An ATV rider steers and holds on by this part. It is gripped by two clamps, each 24 mm wide, centred 38 mm to each side of the steering column; the point midway between them is the datum. Grips, switches and brake levers are standard ones for a 22.2 mm bar and need 190 mm of straight length from each end. For a seated rider the ends should lie 70 to 90 mm above the datum and 130 to 150 mm behind it, within 800 mm overall. A rider may put 400 N on one grip in any direction. It is used in all weathers; we make five a year.

The controls fix the outside at 22.2 mm, which leaves the wall and the steel to choose. With a 2 mm wall the section modulus is 589 mm³. 400 N at the middle of a grip acts up to 307 mm from the clamp's edge, so the stress there reaches 209 MPa. Mild steel would be close to yielding, so the tube is S355.

It is bent over a mandrel, with one 45 mm radius for all four bends, so one set of bending tools makes the bar. The middle stays straight for 65 mm to each side, past the clamps' outer edges at 50 mm. Each end has 212 mm of straight tube for the 190 mm of controls.

The ends are 760 mm apart, 81 mm above the clamps and 139 mm behind them. The grips sweep back by 22°. Powder coat protects the tube.

CAD program (CadQuery, mm):

```python
"""Handlebar. x runs to the rear, y to the right and z up, from an origin on the floor under the vehicle's rear axle.
The datum midway between the clamps is BAR_MIDDLE, at (-938.5, 0, 980.6)."""

import math
import cadquery as cq


def leaning(x, z, angle):
    """A place on the middle plane whose x axis rises to the rear by the angle."""
    return cq.Location((x, 0, z), (0, 1, 0), -angle)


def mirrored_path(half):
    return [*((x, -y, z) for x, y, z in half), *reversed(half)]


def spot(place, x=0, y=0, z=0):
    return cq.Vector(*(place * cq.Location((x, y, z))).toTuple()[0])


RAKE, RAIL_KNEE = 25, (-1055, 790)
SLOPE = leaning(*RAIL_KNEE, -RAKE)  # falls to the rear by the rake; the steering column stands square to it
COLUMN_X = 25
COLUMN = SLOPE * cq.Location((COLUMN_X, 0, 0))
BAR_Z = 222
BAR_TUBE = (22.2, 2)
BAR_BEND = 45
BAR_MIDDLE = spot(COLUMN, z=BAR_Z)
BAR_PATH = mirrored_path([(-800, 380, 1062), (-885, 170, 1055), (BAR_MIDDLE.x, 85, BAR_MIDDLE.z)])


def rounded_line(corners, radius):
    """Straights between the corners, with a tangent arc at each inner corner."""
    edges, start = [], corners[0]
    for a, b, c in zip(corners, corners[1:], corners[2:]):
        into, out = (b - a).normalized(), (c - b).normalized()
        reach = radius * math.tan(into.getAngle(out) / 2)
        arc_start, arc_end = b - into * reach, b + out * reach
        edges.append(cq.Edge.makeLine(start, arc_start))
        edges.append(cq.Edge.makeTangentArc(arc_start, into, arc_end))
        start = arc_end
    edges.append(cq.Edge.makeLine(start, corners[-1]))
    return cq.Wire.assembleEdges(edges)


def bent_tube(points, size, radius):
    corners = [cq.Vector(*p) for p in points]
    return (
        cq.Workplane(cq.Plane(origin=corners[0], normal=corners[1] - corners[0]))
        .circle(size[0] / 2)
        .circle(size[0] / 2 - size[1])
        .sweep(rounded_line(corners, radius))
    )


result = bent_tube(BAR_PATH, BAR_TUBE, BAR_BEND)
```
